This plate carries the shoulder of a small robot arm and turns 180° on a servo. Origin: the turning axis. The arm swings in the x direction.

- Below, at the centre: a 20 mm servo horn with four M3 threads on a 14 mm circle. Its centre screw has a 5.6 mm head, 2.4 mm high, that stands on the horn's face.
- Below, near the rim: four fixed glide rings, 6 mm across, on a 141 mm circle at 45° to x. They must bear at every angle.
- Above: a shoulder foot covering x = ±13 mm, with a 16.1 mm square window about the axis for the heads of the four horn screws, held by four M3 screws from below at (±6, −22) and (±6, 14).
- Above: an upright 3 mm plate (up to 3.15) with two tabs 9 mm wide, centred at (±8.5, 23.65). They locate the shoulder.
- Tilting moment: 0.72 N m in use, 2.25 N m if the shoulder stalls.
- Room: a 170 mm circle. Yearly need: 150.

The glide rings reach out to 70.5 + 3 = 73.5 mm, so a plain disc of 150 mm covers them all round with 1.5 mm to spare.

It is laser cut from 3 mm acrylic. A shoulder stall is worst with the arm turned 45°, straight over one glide. That glide, 70.5 mm ahead of the axis, then pushes alone with 2.25 / 0.0705 = 31.9 N. Just outside the foot that gives 31.9 × 57.5 = 1,834 N mm. Spread over the disc's 148 mm width, this is 8.3 MPa. The stress will be higher close to the foot, and a single glide doesn't load the whole width evenly, so a stall test is due, at 45°.

A 6.2 mm centre hole swallows the horn's screw head within the plate. Four 3.2 mm holes fit the horn screws closely, since they carry the turning torque; the foot's screws get 3.4 mm. The two tab slots are 9.15 × 3.25 mm, which takes the thickest plate.

CAD program (FreeCAD, mm):

```python
"""Turntable."""

import math

import FreeCAD as App
import Part
from FreeCAD import Vector

T = 3  # cast acrylic sheet
SHEET_BAND = 0.15  # each sheet is gauged, and is cut only if it lies within this of T
PLAY = 0.15  # of a tab in its notch, along the edge
SLOT_W = T + SHEET_BAND + 0.1  # a closed slot takes the thickest sheet; the tabs stand in it without cement, so that the shoulder can be lifted off
RELIEF = 0.5  # radius in the corners of notches and slots
M3_HOLE = 3.4
PIN_HOLE = 3.2  # close on an M3 screw
HEAD_HOLE = 6.2  # takes an M3 pan head
STANDARD = dict(up=10, down=26.7, collar_h=1.6, spline_h=3.8, horn_circle=14)
HORN_WEB = 1.2  # between the spline's end and the horn's face
RIB_H = 1.7


def spline_top(servo):
    return servo["up"] + servo["collar_h"] + servo["spline_h"]


def horn_top(servo):
    return spline_top(servo) + HORN_WEB


INSERT_FLANGE_T = 0.5
SERVO_LIFT = INSERT_FLANGE_T + RIB_H + 0.3  # between the back of the servo's bracket and the servo's floor
SERVO_Z = T + SERVO_LIFT + STANDARD["down"]
STACK = SERVO_Z + horn_top(STANDARD)  # from the bracket's back to the horn's face
HORN_R = STANDARD["horn_circle"] / 2
FLANGE_PLAY = 0.7
BUSH_FLANGE_T = 0.8
SIDE_GAP = BUSH_FLANGE_T + FLANGE_PLAY  # between the plates of two links of the arm
DISC_D = 150
INSIDE = STACK + T + SIDE_GAP  # between the two sides of a link
HALF = INSIDE / 2
CHEEK_Y = STACK - HALF  # the cheek's inner face
TURRET_W, CHEEK_TAB = 26, 9  # cheek and foot
CHEEK_TAB_X = (TURRET_W - CHEEK_TAB) / 2
FRONT_SCREWS = [(-6, -22), (6, -22)]  # from below, into nuts
REAR_SCREWS = [(-6, 14), (6, 14)]  # from below, into threaded inserts in the foot
TABLE_HORN_ANGLE = 45  # the turntable takes all four screws of its horn


def slots(places, width):
    """Closed slots for tabs of that width, each about its place (x, y)."""
    depth, side = SLOT_W / 2, (width + PLAY) / 2 - RELIEF
    cuts = []
    for x, y in places:
        def at(dx, dy):
            return Vector(x + dx, y + dy, 0)

        outline = [
            Part.Arc(at(side + RELIEF, depth), at(side, depth + RELIEF), at(side - RELIEF, depth)),
            Part.LineSegment(at(side - RELIEF, depth), at(-side + RELIEF, depth)),
            Part.Arc(at(-side + RELIEF, depth), at(-side, depth + RELIEF), at(-side - RELIEF, depth)),
            Part.LineSegment(at(-side - RELIEF, depth), at(-side - RELIEF, -depth)),
            Part.Arc(at(-side - RELIEF, -depth), at(-side, -depth - RELIEF), at(-side + RELIEF, -depth)),
            Part.LineSegment(at(-side + RELIEF, -depth), at(side - RELIEF, -depth)),
            Part.Arc(at(side - RELIEF, -depth), at(side, -depth - RELIEF), at(side + RELIEF, -depth)),
            Part.LineSegment(at(side + RELIEF, -depth), at(side + RELIEF, depth)),
        ]
        wire = Part.Wire([edge.toShape() for edge in outline])
        cuts.append(Part.Face(wire).extrude(Vector(0, 0, T)))
    return cuts


cheek_slots = slots([(x, CHEEK_Y + T / 2) for x in (-CHEEK_TAB_X, CHEEK_TAB_X)], CHEEK_TAB)

holes = [Part.makeCylinder(HEAD_HOLE / 2, T)]
for i in range(4):
    angle = math.radians(TABLE_HORN_ANGLE + 90 * i)
    holes.append(Part.makeCylinder(PIN_HOLE / 2, T, Vector(HORN_R * math.cos(angle), HORN_R * math.sin(angle), 0)))
for x, y in FRONT_SCREWS + REAR_SCREWS:
    holes.append(Part.makeCylinder(M3_HOLE / 2, T, Vector(x, y, 0)))

table = Part.makeCylinder(DISC_D / 2, T).cut(holes + cheek_slots)

result = table
Part.show(result)
```
